This is the last piece of a six-axis robot, the one that customers bolt their grippers to; 300 are needed a year. Behind it is a reducer's output disc, 50 mm across, with eight M4 threads on a 40 mm circle, standing 3 mm proud of a fixed body 63 across. The disc's 10 mm bore is open to the reducer's grease, and an O-ring round it seals against the back of this piece. In front, 21 mm from the disc's face, the tool face must follow ISO 9409-1-40-4-M6: four M6 on a 40 circle, a 50 h8 register, a 25 H7 recess and a 6 mm pin hole. It carries 10 kg and passes on up to 56 N m of bending and 44 N m of twist, in coolant mist, with tools changed often. A drilled pip, a quarter turn from the pin hole, must stand in line with the wrist's own when the joint is at zero.

The difficulty is that both screw patterns lie on the same 40 mm circle. I turn the eight reducer screws 22.5° away from the tool's threads. The centres are then 7.8 mm apart, and between a 7.5 counterbore and an M6 thread only about 1 mm of metal is left. Aluminium threads wouldn't last there through repeated tool changes, so the piece is turned from heat-treated 42CrMo4 and zinc plated against the coolant.

The counterbores go 15 mm deep and leave 6 mm under the heads. At the back a rim reaches 2.5 mm over the output disc and centres on it, which leaves 0.5 to the fixed body. The body of the flange is 61 across, within the reducer's 63. The 50 mm register is 12 long, and the 25 mm recess is 6 deep.

The model, in FreeCAD:

```python
"""Tool flange. Its face is ISO 9409-1-40-4-M6.

z runs toward the tool from the wrist's bending axis: the output disc's face is at z = 85, the tool face at z = 106.
"""

import math
import FreeCAD as App
import Part
from FreeCAD import Vector

FLANGE_X = 106
FIT = 0.04                          # half of it comes off the register's diameter
LEAD = 0.5                          # lead-in chamfer
PITCH = {3: 0.5, 4: 0.7, 5: 0.8, 6: 1.0, 8: 1.25, 10: 1.5, 12: 1.75, 14: 2.0}
TAP_DRILL = {3: 2.5, 4: 3.3, 5: 4.2, 6: 5.0, 8: 6.8, 10: 8.5, 12: 10.2}
CLEAR = {3: 3.4, 4: 4.5, 5: 5.5, 6: 6.6, 8: 9, 10: 11, 14: 15.5}
MARK_D, MARK_DEPTH = 2.5, 2
DOWEL_D = 6
WAVE_FLANGE_T = 10
WAVE_L = 37
WAVE_OUT, WAVE_OUT_CIRCLE, WAVE_OUT_SCREWS, WAVE_OUT_PILOT = 50, 40, 8, 2.5
WAVE_GRIP = 6
WRIST_NOSE = 58
J6_SEAT = WRIST_NOSE - WAVE_FLANGE_T
TOOL_D, TOOL_STEP = 61, 94
TOOL_REGISTER, TOOL_CIRCLE, TOOL_RECESS, TOOL_RECESS_H = 50, 40, 25, 6      # ISO 9409-1-40-4-M6


def polar(r, angle):
    return r * math.cos(math.radians(angle)), r * math.sin(math.radians(angle))


def ring(z, circle, count, start=0.0):
    return [Vector(*polar(circle / 2, start + k * 360 / count), z) for k in range(count)]


def spun(profile):
    """A revolve of (radius, z) corners about z."""
    points = [Vector(r, 0, z) for r, z in profile]
    face = Part.Face(Part.makePolygon(points + points[:1]))
    return face.revolve(Vector(0, 0, 0), Vector(0, 0, 1), 360)


def drilled_depth(kind, d, depth):
    """A tap needs three pitches of hole under it, a reamer two millimetres."""
    return depth + {"tap": 3 * PITCH.get(d, 0), "ream": 2}.get(kind, 0)


def reamer_drill(d):
    """The stock drill that goes before a reamer."""
    return round(d - 0.2, 1) if d < 13 else round(d) - 0.5


def tool_shape(kind, d, depth, stock=0, point=140):
    """A drill, tap or ream cut down from z = 0; stock is the height above the mouth, point the drill's angle."""
    r = d / 2
    core = {"tap": TAP_DRILL.get(d, 0) / 2, "ream": reamer_drill(d) / 2}.get(kind, r)
    deep = drilled_depth(kind, d, depth)
    tip = deep + core / math.tan(math.radians(point / 2))
    corners = [(0, stock), (r, stock), (r, -depth), (core, -depth), (core, -deep), (0, -tip)]
    return spun(list(dict.fromkeys(corners)))


def machine(body, shape, places):
    """Takes the same cut off the piece at each place."""
    return body.cut([shape.translated(place) for place in places])


J6_OUT = J6_SEAT + WAVE_L
REGISTER_R = (TOOL_REGISTER - FIT / 2) / 2
TOOL_PROFILE = [
    (0, J6_OUT),
    (WAVE_OUT / 2, J6_OUT),
    (WAVE_OUT / 2, J6_OUT - WAVE_OUT_PILOT + LEAD),
    (WAVE_OUT / 2 + LEAD, J6_OUT - WAVE_OUT_PILOT),
    (TOOL_D / 2 - LEAD, J6_OUT - WAVE_OUT_PILOT),
    (TOOL_D / 2, J6_OUT - WAVE_OUT_PILOT + LEAD),
    (TOOL_D / 2, TOOL_STEP - LEAD),
    (TOOL_D / 2 - LEAD, TOOL_STEP),
    (REGISTER_R, TOOL_STEP),
    (REGISTER_R, FLANGE_X - 0.3),
    (REGISTER_R - 0.3, FLANGE_X),
    (TOOL_RECESS / 2 + LEAD, FLANGE_X),
    (TOOL_RECESS / 2, FLANGE_X - LEAD),
    (TOOL_RECESS / 2, FLANGE_X - TOOL_RECESS_H),
    (0, FLANGE_X - TOOL_RECESS_H),
]
TOOL_HEADS = ring(J6_OUT + WAVE_GRIP, WAVE_OUT_CIRCLE, WAVE_OUT_SCREWS, 22.5)

p = spun(TOOL_PROFILE)

# Counterbores
p = machine(p, Part.makeCylinder(7.5 / 2, FLANGE_X - J6_OUT - WAVE_GRIP), TOOL_HEADS)

# Screw holes
p = machine(p, tool_shape("drill", CLEAR[4], WAVE_GRIP + 1), TOOL_HEADS)

# Tool screws
p = machine(p, tool_shape("tap", 6, 10), ring(FLANGE_X, TOOL_CIRCLE, 4, 45))

# Tool pin
p = machine(p, tool_shape("ream", DOWEL_D, 8), ring(FLANGE_X, TOOL_CIRCLE, 1))

# Zero marks
p = machine(p, tool_shape("drill", MARK_D, MARK_DEPTH, stock=1, point=118),
            [Vector(0, -(TOOL_D + TOOL_REGISTER) / 4, TOOL_STEP)])

result = p
Part.show(result)
```
